Upper body of a round household floor robot, carrying lid and button, round a lift-out dirt box that stands on the chassis. 60,000 a year. Datum: floor, robot centre, x rearward, mm.
- Chassis rim: radius 147.3, z 23.5; 2.6 screws rise at (-68, ±73, 39).
- Rear cover: 5.6 posts pass through at radius 139.6, ±38° and ±85° from the rear.
- Bumper: runners at z 46.95, radius 138 about x = -3, slide 4 rearward.
- Lid, panel: radius 114.5, top z 52, lid's underside z 49.8; hinge pins 3x20 at (-77, ±56, 45.5), on arms 12 wide that dip through the deck and reach back to x -52; panel posts 4.4 at (-78, ±73), (-72, ±33), foot z 45.
- Lid magnets: (92, ±50), face z 47.2.
- Button: x -112.5 to -92, 29 wide; screws (-126, ±7), z 45.8.
- Box: x -21 to 74.8, y ±80, corners 8; stands on the chassis floor, z 10.
- Below: wheel covers to z 47.2; air duct to z 20.6, y ±23, under the box's rear; fan motor, 24.4 across at (111.3, 0), to z 45.5, under the finger recess; sensor carriers to z 44.6, under the bumper's runners.
- Charging plug: 28° right of rear, z 31.6.
- Fingers reach under the lid's rear edge.

Height decides this part. The wheel covers end at 47.2 mm and the lid needs its depth below 52, so the deck is a 2 mm plate from 47.4 to 49.4. Round it a ring from radius 114.8 to 136 rises to 52 and frames lid and panel.

It is one ABS injection moulding, painted silver. Hinge saddles, screw cups and magnet seats all open upward, so the mould needs no side cores and the lid drops in from above.

The box's well has walls of about 1.6 mm. It starts 0.7 mm clear of the box and tapers by 0.7 degrees, and a bevel at its mouth guides the box in. The well's rear wall is notched over the air duct.

In front, a 2 mm ledge with its top at 46.7 carries the bumper's runners. At the rear, a recess 45 mm wide and 5 mm deep runs on under the lid's edge for a fingertip.

The part in CadQuery (millimetres):

```python
"""Top shell."""

from math import cos, radians, sin, tan
import cadquery as cq

WALL = 2.0
THIN = 1.5
DRAFT = 0.7
PLAY = 0.25
ROOT, RIB_ROOT, SHUT_OFF = 0.8, 0.5, 3  # inside radii at walls and at ribs, and the lean of edges along which the mould's halves meet
PILOT = 2.05
BOSS = 5.6
SMALL_PILOT = 1.7
SMALL_CLEAR = 2.4
SMALL_BOSS = 4.4
SIDES = (-1, 1)  # left, right
RADIUS, TOP, UNDERSIDE = 150, 52, 8
FLOOR = UNDERSIDE + WALL
RIM_R = 147.3
SEAM = 23.5
STEP_X, STEP_Z, HORN_R, HORN_Y = -24, 30, 16, 148  # where the full round of the body gives way to the bumper, and the sweep of that step into the ring
RING_IN = 114.8
RING_OUT = 136
RING_EDGE = 51.8
RING_UNDER, DECK, DECK_UNDER = 49.9, 49.4, 47.4
TONGUE_ROOT, TONGUE_TIP, TONGUE_X, TONGUE_CORNER = (-112, 33), (-76.5, 22.5), -74.5, 7
BUTTON_FRONT = (-111.3, 14.8)
BUTTON_REAR = (-91.8, 11.6)
BUTTON_NOSE = -112.8
RECESS_HALF, RECESS_R, RECESS_FLOOR, RECESS_BEND = 22.5, 128.5, 47, (123.5, 48.3)
RECESS_IN, RECESS_WALL = 109, 1.2  # the finger recess runs on under the lid's edge
LID_UNDER = 49.8
TOWER_R, TOWER_BEARINGS = 139.6, (95, 142)
FRONT_TOWER = (-68, 73)
TOWER_TOP = 39
BROW_R, BROW_UNDER, BROW_TOP, BROW_ARC = 145, 44.7, 46.7, 78  # the shell's ledge under the bumper's top
HINGE_X = -77
HINGE_Y = 56
HINGE_Z = 45.5
HINGE_PIN = 3
HINGE_SPAN = 10
NECK_WIDTH = 12
NECK_FOOT = -52
PANEL_SCREWS, PANEL_SEAT = ((-78, 73), (-72, 33)), 45
MAGNET_AT = (92, 50)
MAGNET_D = 5
MAGNET_H = 2
MAGNET_SEAT = 46.2
MAGNET_BORE = MAGNET_D + 0.15
BUTTON_SCREW = (-126, 7)
BUTTON_SEAT = 45.8
JACK_BEARING = 152
JACK_Z = 31.6
JACK_HOLE = 13
BOX_FRONT = -21
BOX_REAR = 74.8
BOX_HALF = 80
BOX_CORNER = 8
BOX_PLAY = 0.7
BOX_LEAD = 1.2
TUNNEL_HALF = 24.5
SCROLL_FLOOR = 20.6


def polar(r, bearing, centre=0):
    return centre - r * cos(radians(bearing)), r * sin(radians(bearing))


def both(*points):
    """The points on the left side, then on the right."""
    return [(x, s * y) for s in SIDES for x, y in points]


BAND_SCREWS = both(*[polar(TOWER_R, b) for b in TOWER_BEARINGS])


def turned(*points, arc=360):
    """The outline (r, z) turned about z; a third number rounds that corner; a part of a turn is centred on +x."""
    sketch = cq.Sketch().face(cq.Wire.makePolygon([cq.Vector(p[0], p[1], 0) for p in points], close=True))
    for x, y, r in (p for p in points if len(p) == 3):
        sketch = sketch.reset().vertices(cq.selectors.NearestToPointSelector((x, y, 0))).fillet(r)
    solid = cq.Workplane("XZ").placeSketch(sketch).revolve(arc, (0, 0, 0), (0, 1, 0))
    return solid.rotate((0, 0, 0), (0, 0, 1), -arc / 2 if arc < 360 else -90)


def on_each(tool, points):
    return cq.Workplane("XY").pushPoints(points).eachpoint(lambda at: tool.val().moved(at))


def post(d, z0, z1, at, draft=DRAFT):
    """A round post on each point, drawn from z0 to z1, up or down, narrowing by the draft as it goes."""
    end = d / 2 - abs(z1 - z0) * tan(radians(draft))
    return on_each(turned((0, z0), (d / 2, z0), (end, z1), (0, z1)), at)


def block(length, width, z0, z1, draft, at):
    """A block on each point, drawn from z0 to z1, up or down, narrowing by the draft as it goes."""
    if draft < 0:
        more = 2 * abs(z1 - z0) * tan(radians(-draft))
        return block(length + more, width + more, z1, z0, -draft, at)
    return cq.Workplane("XY", origin=(0, 0, z0)).pushPoints(at).rect(length, width).extrude(z1 - z0, taper=draft)


def sideways(points):
    """The outline (x, z) drawn right across the body."""
    return cq.Workplane("XZ").polyline(points).close().extrude(200, both=True)


def pilot(d, mouth, end, at):
    """The hole for a thread-forming screw, with its lead-in."""
    lead = 0.3 if end > mouth else -0.3
    return on_each(turned((0, mouth), (d / 2 + 0.25, mouth), (d / 2, mouth + lead), (d / 2 - 0.01 * abs(end - mouth), end), (0, end)), at)


def ahead_of(x, z0, z1, draft=DRAFT):
    return sideways([(-200, z0), (x, z0), (x - (z1 - z0) * tan(radians(draft)), z1), (-200, z1)])


def shoulder(r):
    """Height of the cone on which the rear band lies."""
    return DECK - 0.13 * (r - RING_OUT)


def step_x(z):
    """The ends of band and skirt lean forward as they rise."""
    return STEP_X - (z - STEP_Z) * tan(radians(SHUT_OFF))


def tongue(z0, z1):
    (x0, y0), (x1, y1) = TONGUE_ROOT, TONGUE_TIP
    return (
        cq.Workplane("XY", origin=(0, 0, z0))
        .moveTo(-130, -y0)
        .lineTo(x0, -y0)
        .lineTo(x1, -y1)
        .threePointArc((TONGUE_X, 0), (x1, y1))
        .lineTo(x0, y0)
        .lineTo(-130, y0)
        .close()
        .extrude(z1 - z0)
        .edges("|Z")
        .edges(">X")
        .fillet(TONGUE_CORNER)
    )


def field(z0, z1):
    """What the silver ring and its tongue leave for lid and panel."""
    return (
        cq.Workplane("XY", origin=(0, 0, z0))
        .circle(RING_IN)
        .extrude(z1 - z0)
        .rotate((0, 0, 0), (0, 0, 1), 180)
        .cut(tongue(z0, z1))
        .edges("|Z")
        .edges("<X")
        .fillet(3.5)
    )


def button_opening():
    (x0, y0), (x1, y1) = BUTTON_FRONT, BUTTON_REAR
    return (
        cq.Workplane("XY", origin=(0, 0, RING_UNDER))
        .moveTo(x1, -y1)
        .lineTo(x1, y1)
        .lineTo(x0, y0)
        .threePointArc((BUTTON_NOSE, 0), (x0, -y0))
        .close()
        .extrude(TOP - RING_UNDER)
        .edges("|Z")
        .fillet(0.8)
    )


def box_prism(more, z0, z1, draft=DRAFT):
    """The outline of the box, larger by so much all round, drawn from z0 to z1."""
    sketch = cq.Sketch().rect(BOX_REAR - BOX_FRONT + 2 * more, 2 * (BOX_HALF + more)).vertices().fillet(BOX_CORNER + more)
    return cq.Workplane("XY", origin=((BOX_FRONT + BOX_REAR) / 2, 0, z0)).placeSketch(sketch).extrude(z1 - z0, taper=draft)


def well_notch():
    """The air duct passes under the well's rear wall."""
    return block(9, 2 * TUNNEL_HALF, FLOOR, SCROLL_FLOOR + 0.4, SHUT_OFF, [(BOX_REAR + 1.5, 0)])


def hinge_seats():
    return block(HINGE_PIN + PLAY, 2 * HINGE_SPAN + 0.6, HINGE_Z - HINGE_PIN / 2 - 0.1, DECK, -DRAFT, both((HINGE_X, HINGE_Y)))


def neck_slots():
    front, rear = HINGE_X - 4.5, NECK_FOOT + 1
    return block(rear - front, NECK_WIDTH + 2 * PLAY, DECK, 40, -SHUT_OFF, both(((front + rear) / 2, HINGE_Y)))


def finger_recess(more=0):
    floor, (r, z) = RECESS_FLOOR - more, RECESS_BEND
    section = (
        cq.Workplane("XZ")
        .moveTo(RECESS_IN - more / 2, floor)
        .lineTo(RING_IN + 2, floor)
        .threePointArc((r + more / 2, z - more), (RECESS_R + 1.4 * more, TOP))
        .lineTo(RECESS_IN - 3 - 1.4 * more, TOP)
        .close()
        .revolve(40, (0, 0, 0), (0, 1, 0))
        .rotate((0, 0, 0), (0, 0, 1), -20)
    )
    half = RECESS_HALF + 0.3 + 1.4 * more
    foot = half - (TOP - floor) * tan(radians(20))
    sides = cq.Workplane("YZ").polyline([(-half, TOP), (-foot, floor), (foot, floor), (half, TOP)]).close().extrude(200)
    return section.intersect(sides)


def shell_step():
    return sideways([(-200, 0), (step_x(0), 0), (step_x(BROW_UNDER), BROW_UNDER), (step_x(BROW_UNDER) + 0.1, TOP + 1), (-200, TOP + 1)])


def jack_notch():
    notch = block(7, JACK_HOLE + 2.4, SEAM - 1, JACK_Z + JACK_HOLE / 2 + 0.5, SHUT_OFF, [(RIM_R - 1.5, 0)])
    return notch.rotate((0, 0, 0), (0, 0, 1), 180 - JACK_BEARING)


wall_r, skirt_r = RING_OUT - WALL, RIM_R - 0.4
shell = turned((0, SEAM), (RIM_R, SEAM), (skirt_r, shoulder(skirt_r), ROOT + WALL / 2), (RING_OUT, DECK), (RING_OUT, RING_EDGE), (RING_IN + 1, TOP), (0, TOP))
hem = DECK_UNDER + 0.2
shell = shell.cut(turned((0, 20), (160, 20), (160, 60), (RING_OUT, 60), (RING_OUT, hem), (0, hem)).intersect(shell_step()))
room = turned((0, SEAM), (RIM_R - WALL, SEAM), (skirt_r - WALL, shoulder(skirt_r) - 1.8, ROOT), (RING_OUT, hem - 0.2), (RING_OUT - 0.01, hem), (wall_r, hem), (wall_r, RING_UNDER - 0.3, ROOT), (RING_IN + 3, RING_UNDER), (0, RING_UNDER))
step = turned((RING_OUT + 0.5, SEAM), (160, SEAM), (160, 60), (RING_OUT + 0.05, 60)).intersect(ahead_of(step_x(SEAM) + THIN, SEAM, 60, -DRAFT))
shell = shell.cut(room.cut(step))
brow = turned((wall_r + 0.1, BROW_UNDER), (BROW_R, BROW_UNDER), (BROW_R, BROW_TOP - 0.8), (BROW_R - 0.8, BROW_TOP), (RING_OUT + 0.4, BROW_TOP, RIB_ROOT), (RING_OUT, hem + 0.5), (wall_r, hem), arc=2 * BROW_ARC)
shell = shell.union(brow.rotate((0, 0, 0), (0, 0, 1), 180))
horn_tip = step_x(BROW_UNDER) - HORN_R
horns = (
    turned((wall_r + 0.5, BROW_UNDER), (skirt_r - 1.5, BROW_UNDER), (skirt_r - 1.6, shoulder(skirt_r) + 0.1), (wall_r + 0.6, DECK))
    .intersect(ahead_of(STEP_X, SEAM, 60, 0))
    .cut(ahead_of(horn_tip, BROW_UNDER, 60, -DRAFT))
    .cut(post(2 * HORN_R, BROW_UNDER, 60, both((horn_tip, HORN_Y)), -DRAFT))
)
shell = shell.union(horns)

# The deck under lid and panel, and the finger recess behind the lid
deck_top = RING_UNDER + 0.5
deck = (
    field(DECK_UNDER, deck_top)
    .faces(">Z")
    .wires()
    .toPending()
    .offset2D(WALL)
    .extrude(DECK_UNDER - deck_top, combine=False)
)
shell = (
    shell.union(deck)
    .union(finger_recess(RECESS_WALL).intersect(cq.Workplane("XY").circle(RADIUS).extrude(deck_top)))
    .cut(field(DECK, TOP))
    .cut(finger_recess())
    .union(post(5, DECK, LID_UNDER, both((MAGNET_AT[0] + 10, MAGNET_AT[1] - 15), (0, RING_IN - 8)), 0))
)

# The well for the box
ceiling = cq.Workplane("XY", origin=(0, 0, DECK_UNDER)).rect(4 * RADIUS, 4 * RADIUS).extrude(1)
well_wall = (
    ceiling.union(box_prism(BOX_PLAY + 1.6, DECK_UNDER, FLOOR + 0.2))
    .edges(cq.selectors.BoxSelector((-RADIUS, -RADIUS, DECK_UNDER - 0.01), (RADIUS, RADIUS, DECK_UNDER + 0.01)))
    .fillet(RIB_ROOT)
    .cut(ceiling)
)
shell = (
    shell.union(well_wall)
    .cut(box_prism(BOX_PLAY, DECK, FLOOR))
    .cut(well_notch())
    .cut(jack_notch())
    .cut(box_prism(BOX_PLAY + BOX_LEAD, DECK, DECK - BOX_LEAD - 0.2, 45))
)

# Hinge saddles
shell = (
    shell.union(block(HINGE_PIN + 3.4, 2 * HINGE_SPAN + 3.4, DECK_UNDER, HINGE_Z - HINGE_PIN / 2 - 1.5, DRAFT, both((HINGE_X, HINGE_Y))))
    .cut(neck_slots())
    .cut(hinge_seats())
)

# Cups for the panel's screws and the magnets
screws = both(*PANEL_SCREWS)
shell = (
    shell.union(post(SMALL_BOSS + 3.4, DECK_UNDER, PANEL_SEAT - THIN, screws))
    .cut(post(SMALL_BOSS + 0.5, DECK, PANEL_SEAT, screws))
    .cut(post(SMALL_CLEAR, PANEL_SEAT - THIN, PANEL_SEAT, screws, 0))
)
magnets = both(MAGNET_AT)
shell = (
    shell.union(post(MAGNET_D + 6.4, DECK_UNDER, MAGNET_SEAT - THIN, magnets))
    .union(post(MAGNET_D + 3, MAGNET_SEAT - THIN, MAGNET_SEAT - MAGNET_H - 1.2, magnets))
    .cut(post(MAGNET_D + 3.4, DECK, MAGNET_SEAT, magnets))
    .cut(post(MAGNET_BORE, MAGNET_SEAT - MAGNET_H, MAGNET_SEAT, magnets, 0))
)

# Button opening, and the bosses for the button and the front screws
shell = (
    shell.cut(button_opening())
    .union(post(SMALL_BOSS, RING_UNDER + 0.2, BUTTON_SEAT, both(BUTTON_SCREW)))
    .cut(pilot(SMALL_PILOT, BUTTON_SEAT, TOP - 1, both(BUTTON_SCREW)))
    .union(post(BOSS, DECK_UNDER, TOWER_TOP, both(FRONT_TOWER)))
    .cut(pilot(PILOT, TOWER_TOP, DECK_UNDER, both(FRONT_TOWER)))
    .cut(post(BOSS + 0.6, TOWER_TOP, DECK + 0.2, BAND_SCREWS, 0))
)

result = shell
```
